- Stands on a workbench and carries the column of a microscope arm. Heights count from the bench top, positions from the column's axis.
- The column ends in an aluminium foot, 50.9 mm across, with a flat underside 18.5 mm up. The foot must be centred.
- An M12 × 35 socket screw, with a head 18 mm across and 12 high, pulls the foot down from below at 60 N m. Nothing may stick out underneath.
- Four M10 bolts pass down through the bench at ±61 mm both ways, with 20 mm washers on top.
- The column bends with 60 N m in use and 140 N m when someone leans on the arm, in any direction. The foot must not lift.
- Footprint at most 170 mm square, mass at most 4 kg.
- Indoors, wiped with detergent or 70% ethanol.
- 1,000 a year.

The foot has to stay shut under 140 N m. Its ring of contact asks 140 N m / 6.7 mm = 21 kN for that, and the screw gives 60 / (0.2 × 0.012) = 25 kN.

The screw's head is sunk 12.5 mm, which leaves 6 mm of steel under the foot. A seat 1.5 deep centres the foot and makes the plate 20 thick. The web sees about 25,000 / (π × 18 × 6) = 74 MPa in shear.

The plate is 150 mm square, which leaves 4 mm outside the washers and weighs 3.4 kg in mild steel.

The outline is laser-cut. The 11 mm bolt holes are narrower than the plate is thick, so they are drilled on the mill, along with the seats. The foot's seat is 51 mm, 0.1 wider than the foot.

Black powder coat takes the wiping. Both seats are masked, because paint squeezed there would creep and slacken the screw. The upper rim is rounded to 1.5 mm.

The part in CadQuery (millimetres):

```python
"""Base plate."""

import cadquery as cq

EDGE = 0.5
BASE_W, BASE_T, BASE_CORNER, BASE_EDGE = 150, 20, 3, 1.5
BOLT_SQUARE = 122
BOLT_HOLE = 11
BOLT_PLACES = [(x * BOLT_SQUARE / 2, y * BOLT_SQUARE / 2) for x, y in ((-1, -1), (1, -1), (1, 1), (-1, 1))]
SCREW_HOLE = 13.5
SCREW_SINK_D = 20
SCREW_SINK = 12.5
FOOT_SINK = 1.5
FOOT_D = 51

result = (
    cq.Workplane("XY")
    .box(BASE_W, BASE_W, BASE_T, centered=(True, True, False))
    .edges("|Z")
    .fillet(BASE_CORNER)
    .faces(">Z")
    .edges()
    .fillet(BASE_EDGE)
    .faces("<Z")
    .edges()
    .chamfer(EDGE)
    .faces(">Z")
    .workplane(origin=(0, 0, BASE_T))
    .pushPoints(BOLT_PLACES)
    .hole(BOLT_HOLE)
    .faces(">Z")
    .workplane(origin=(0, 0, BASE_T))
    .hole(FOOT_D, FOOT_SINK)
    .faces("<Z")
    .workplane(origin=(0, 0, 0))
    .cboreHole(SCREW_HOLE, SCREW_SINK_D, SCREW_SINK)
)
```
